We need the push button for a hand-held laser's mode switch, 50,000 a year. The finger presses it through a window in a moulded panel.

Take the centre of the switch key's top as datum, with heights upward. The key is 3.5 mm across and stands 2.5 mm out of its switch body. It moves down 0.25 mm at 2.6 N and returns by itself. The window is four-sided, about 11.8 long, 10.6 wide at the front and 8.2 at the rear. Its underside is 5.2 above the datum. The panel's outside is 8.4 above it at the middle, curved across to a radius of 13.2.

The button must stay captive, never hold the switch down, and still stand proud of the panel when pressed. It should carry a power symbol that cannot wear off like print.

The key carries the button and guides its stroke, so a stem grips it: a 3.45 mm socket, 1.8 deep, pressed on the 3.5 key. That leaves 0.7 above the switch body, more than the 0.25 stroke. The key is round, so the window's sides keep the button from turning.

It is an ABS injection moulding, parted at its flange and cored from below to 1 mm sides and a 1.3 mm top. The four-sided top is 11.2 long, 10 wide in front and 7.6 behind, which leaves about 0.3 round it in the window.

A flange reaches 0.8 beyond the outline, so it cannot pass the window. It lies 0.8 below the window's underside at rest and therefore never loads the key.

The top follows the panel's curve and stands about 0.4 proud, so some 0.15 remains when pressed. The power symbol is sunk 0.15 into it.

CAD program (FreeCAD, mm):

```python
"""Button.

The origin is the middle of the flange's top, 4.4 above the key's top; X runs to the front and Z up.
BUTTON_Z and BOARD_Z are heights from the axis of the panel's curve, which lies 4.8 below the key's top.
"""

import math

import FreeCAD as App
import Part
from FreeCAD import Vector

DRAFT = 1
PRESS = 0.05
BUTTON_L = 11.2
BUTTON_FRONT = 10
BUTTON_REAR = 7.6
BUTTON_R = 13.6
BUTTON_Z = 9.2
STEM_D, STEM_BORE, STEM_GRIP = 5.3, 3, 1.8  # the button's stem is pressed on the switch's key
BOARD_Z = -1.2
SWITCH_H = 6
KEY_D = 3.5


def button_plan(grow, z, inset=0):
    """The button's four-sided outline, grown all round."""
    x, front, rear = BUTTON_L / 2 + grow, BUTTON_FRONT / 2 + grow, BUTTON_REAR / 2 + grow
    r = max(1 + grow, 0.6)
    slant = math.atan2(front - rear, 2 * x)
    # centres of the corners
    cx = x - r
    middle = (front + rear) / 2 - r / math.cos(slant)
    cy_front = middle + cx * math.tan(slant)
    cy_rear = middle - cx * math.tan(slant)
    a = math.degrees(slant)
    arcs = [
        Part.makeCircle(r - inset, Vector(px, py, z), Vector(0, 0, 1), start, end)
        for px, py, start, end in [
            (cx, cy_front, 0, 90 + a),
            (-cx, cy_rear, 90 + a, 180),
            (-cx, -cy_rear, 180, 270 - a),
            (cx, -cy_front, 270 - a, 360),
        ]
    ]
    edges = []
    for arc, following in zip(arcs, arcs[1:] + arcs[:1]):
        p1 = arc.valueAt(arc.LastParameter)
        p2 = following.valueAt(following.FirstParameter)
        edges += [arc, Part.LineSegment(p1, p2).toShape()]
    return Part.Wire(edges)


def crown(depth):
    """The cone of the button's top, or one that lies depth under it."""
    profile = Part.makePolygon([
        Vector(-10, 0, -BUTTON_Z),
        Vector(-10, 0, -BUTTON_Z - (BUTTON_R + 0.25 - depth)),
        Vector(10, 0, -BUTTON_Z - (BUTTON_R - 0.25 - depth)),
        Vector(10, 0, -BUTTON_Z),
        Vector(-10, 0, -BUTTON_Z),
    ])
    return Part.Face(profile).revolve(Vector(0, 0, -BUTTON_Z), Vector(1, 0, 0), 360)


def crowned(grow, z, depth):
    """A drafted block on the button's outline, with a rounded edge round its crown."""
    inset = 6 * math.tan(math.radians(DRAFT))
    block = Part.makeLoft([button_plan(grow, z), button_plan(grow, z + 6, inset)], True, True)
    block = block.common(crown(depth))
    top = max(block.Faces, key=lambda face: face.CenterOfMass.z)
    return block.makeFillet(0.4, top.Edges)


key = BOARD_Z + SWITCH_H - BUTTON_Z
symbol = (
    Part.makeCylinder(2.3, 6)
    .cut(Part.makeCylinder(1.85, 6))
    .fuse(Part.makeBox(2.2, 0.45, 6, Vector(-2.2 / 2, -0.45 / 2, 0)))
    .cut(crown(0.15))
)
hollow = crowned(-1, -1, 1.3)
flange = Part.Face(button_plan(0.8, 0)).extrude(Vector(0, 0, -1))
button = crowned(0, 0, 0).fuse(flange).cut(symbol).cut(hollow)

# stem
stem_h = BUTTON_R - BUTTON_Z - 1 - key + STEM_GRIP
stem_base = Vector(0, 0, key - STEM_GRIP)
stem_draft = stem_h * math.tan(math.radians(DRAFT / 2))
bore = Part.makeCone(STEM_BORE / 2, STEM_BORE / 2 - stem_draft, stem_h, stem_base)
stem = Part.makeCone(STEM_D / 2, STEM_D / 2 + stem_draft, stem_h, stem_base).cut(bore)
socket = Part.makeCylinder((KEY_D - PRESS) / 2, STEM_GRIP, stem_base)

result = button.fuse(stem).cut(socket)
Part.show(result)
```
